- Sets the backlash of a pair of mitre gears in a robot's wrist.
- It lies between two flat steel faces on one axis, the datum:
  - a reducer's output, Ø42, with six M5 threads on Ø30;
  - a mitre gear, whose Ø42 recess, 2.5 mm deep, fits over that output. The gear's bore is Ø16.
- Six M5 screws pass through the gear into the output and clamp everything.
- The distance to fill varies with tolerances from 0.3 to 0.8 mm, nominally 0.5. The fitter chooses at assembly.
- The gears are module 1.5, with 45° cones and 20° pressure angle.
- Torque through the joint: 33 N m at peak. Grease all round.
- 300 robots a year.

This piece must be flat, hard to crush and available in fine steps. Stainless shim stock is all three, and a laser cuts every thickness from one outline. The nominal one is 0.5 mm. Moving the gear by 0.1 mm changes backlash by 2 × 0.1 × tan 20° × sin 45° = 0.05 mm, so steps of 0.1 are fine enough.

The disc is Ø41.6, which drops into the Ø42 recess and is centred by it. Its middle is open to Ø16 like the gear's.

Six 5.5 mm holes clear the screws, with 3 mm of metal outside them. The screws' clamping carries the torque: 33 / 0.015 = 2.2 kN of friction, under 0.4 kN a screw. The shim is tumbled after cutting, because a burr would tilt the gear.

The part in build123d (millimetres):

```python
"""Mitre shim."""

import math
from build123d import *

CLEAR = {3: 3.4, 4: 4.5, 5: 5.5, 6: 6.6, 8: 9, 10: 11, 12: 13.5, 16: 17.5}
CENTRE = [(0, 0)]


def polar(radius, angle, about=(0, 0)):
    return about[0] + radius * math.cos(math.radians(angle)), about[1] + radius * math.sin(math.radians(angle))


def ring(diameter, count, start=0, about=(0, 0)):
    return [polar(diameter / 2, start + 360 * k / count, about) for k in range(count)]


WAVE_OUT_D = 42
WAVE_OUT_PCD = 30
WAVE_OUT_RING = ring(WAVE_OUT_PCD, 6)
MITRE_BORE = 16
SHIM_T = 0.5  # the fitter picks 0.3 to 0.8 to set the mitre gears' backlash


def discs(d, points=CENTRE):
    with BuildSketch() as sketch:
        with Locations(*points):
            Circle(d / 2)
    return sketch.sketch


with BuildPart() as shim:
    with BuildSketch():
        Circle(WAVE_OUT_D / 2 - 0.2)
        Circle(MITRE_BORE / 2, mode=Mode.SUBTRACT)
        add(discs(CLEAR[5], WAVE_OUT_RING), mode=Mode.SUBTRACT)
    extrude(amount=SHIM_T)

result = shim.part
```
